Two accumulators of about 10 kg each are screwed into a cylinder's head at one end only, and a moving robot shakes them. Their far ends need holding. The cylinder's rear eye has a flat top with two M8 threads 60 mm apart; take that face and the threads' line as datum. The accumulators' axes run forward at height 58, 74 to either side. Their bodies are 140 across and begin 33 in front of the threads with a rounded end, and a 26 mm gas stem points back from each. The piece must also carry a sheet guard whose underside lies at height 134, with screws 84 in front of the threads and 60 apart. The steel stems mustn't chafe. 400 a year, in a damp hall.

The stems are the natural place to hold the accumulators, so an upright plate catches both. I bend it from 5 mm S235 sheet, 220 wide, cut by laser and powder coated.

A short foot lies on the eye and takes the two M8 screws. The upright stands 6 mm behind the accumulators' bodies and has two 34 mm holes. Flanged rubber bushes in them grip the 26 mm stems, which stops chafing and lets the accumulators grow with pressure.

Above, the sheet leans forward and ends in a level tongue, with its top at height 134 for the guard. At the full 220 mm width the tongue would pass only 1 mm over the accumulators. That is too little: if the foot's bend is 1 degree out, the tongue's end, 73 mm in front of the upright, drops 1.3 mm and would rub on the pressurised shells. So slope and tongue are 90 mm wide, centred, and the tongue lies between the accumulators' crowns, 7 mm clear of them, or 5.5 mm with the bend that far out. The sheet narrows at height 93, below both upper bends: if only the tongue were narrowed, the 10 mm left on each side of it would be too short a flange to bend in 5 mm sheet. The slope passes the bodies' rounded ends with about 13 mm to spare. Sheet of 5 mm gives the guard's M6 screws five turns of thread directly, so no nuts are needed where no hand could hold them.

CAD program (CadQuery, mm):

```python
"""Accumulator support. x runs forward and z up; the eye's flat top lies at z = 82, and the line of its two M8 threads at x = 4."""

import math
import cadquery as cq

CLEAR = {3: 3.2, 4: 4.5, 5: 5.5, 6: 6.6, 8: 9, 10: 11, 12: 13.5, 16: 17.5, 20: 22, 24: 26}
BOTTLE_Y = 74
BOTTLE_Z = 140
STRAP_WIDTH = 220
SUPPORT_PATH, SUPPORT_SHEET, SUPPORT_HOLE = [(-8, 82), (31, 82), (31, 186), (60, 211), (104, 211)], 5, 34  # it carries the accumulators' far ends and the guard
SUPPORT_SCREWS, STRAP_SCREWS = [(4, -30), (4, 30)], [(88, -30), (88, 30)]
NECK_HALF, NECK_FROM, NECK_CORNER = 45, 175, 5  # slope and tongue are narrow, to lie between the accumulators: half their width, the z where the upright narrows, the radius there

bend_radius = 1.5 * SUPPORT_SHEET

# A strip bent along a path, with the sheet on the path's left
start, heel, knee, brow, end = SUPPORT_PATH
slope = math.atan2(brow[1] - knee[1], brow[0] - knee[0])
far_start = (start[0], start[1] + SUPPORT_SHEET)
far_heel = (heel[0] - SUPPORT_SHEET, heel[1] + SUPPORT_SHEET)
far_knee = (knee[0] - SUPPORT_SHEET, knee[1] + SUPPORT_SHEET * math.tan((math.pi / 2 - slope) / 2))
far_brow = (brow[0] - SUPPORT_SHEET * math.tan(slope / 2), brow[1] + SUPPORT_SHEET)
far_end = (end[0], end[1] + SUPPORT_SHEET)

support = (
    cq.Workplane("XZ", origin=(0, STRAP_WIDTH / 2, 0))
    .polyline(SUPPORT_PATH + [far_end, far_brow, far_knee, far_heel, far_start])
    .close()
    .extrude(STRAP_WIDTH)
)
for inside, outside in ((far_heel, heel), (knee, far_knee), (brow, far_brow)):
    for (x, z), radius in ((inside, bend_radius), (outside, bend_radius + SUPPORT_SHEET)):
        support = (
            support.edges("|Y")
            .edges(cq.selectors.NearestToPointSelector((x, 0, z)))
            .fillet(radius)
        )

# foot, stems and guard
support = (
    support
    .copyWorkplane(cq.Workplane("XY", origin=(0, 0, start[1] + SUPPORT_SHEET)))
    .pushPoints(SUPPORT_SCREWS)
    .hole(CLEAR[8], SUPPORT_SHEET)
    .copyWorkplane(cq.Workplane("YZ", origin=(heel[0], 0, BOTTLE_Z)))
    .pushPoints([(-BOTTLE_Y, 0), (BOTTLE_Y, 0)])
    .hole(SUPPORT_HOLE, SUPPORT_SHEET)
    .copyWorkplane(cq.Workplane("XY", origin=(0, 0, end[1] + SUPPORT_SHEET)))
    .pushPoints(STRAP_SCREWS)
    .hole(6, SUPPORT_SHEET)
)

# both upper bends lie in the narrow part
beside_neck = (
    cq.Workplane("YZ", origin=(0, NECK_HALF, NECK_FROM))
    .rect(STRAP_WIDTH - NECK_HALF, 230 - NECK_FROM, centered=False)
    .extrude(120)
    .edges("|X").edges("<Y").edges("<Z")
    .fillet(NECK_CORNER)
)
support = support.cut(beside_neck).cut(beside_neck.mirror("XZ"))

result = support
```
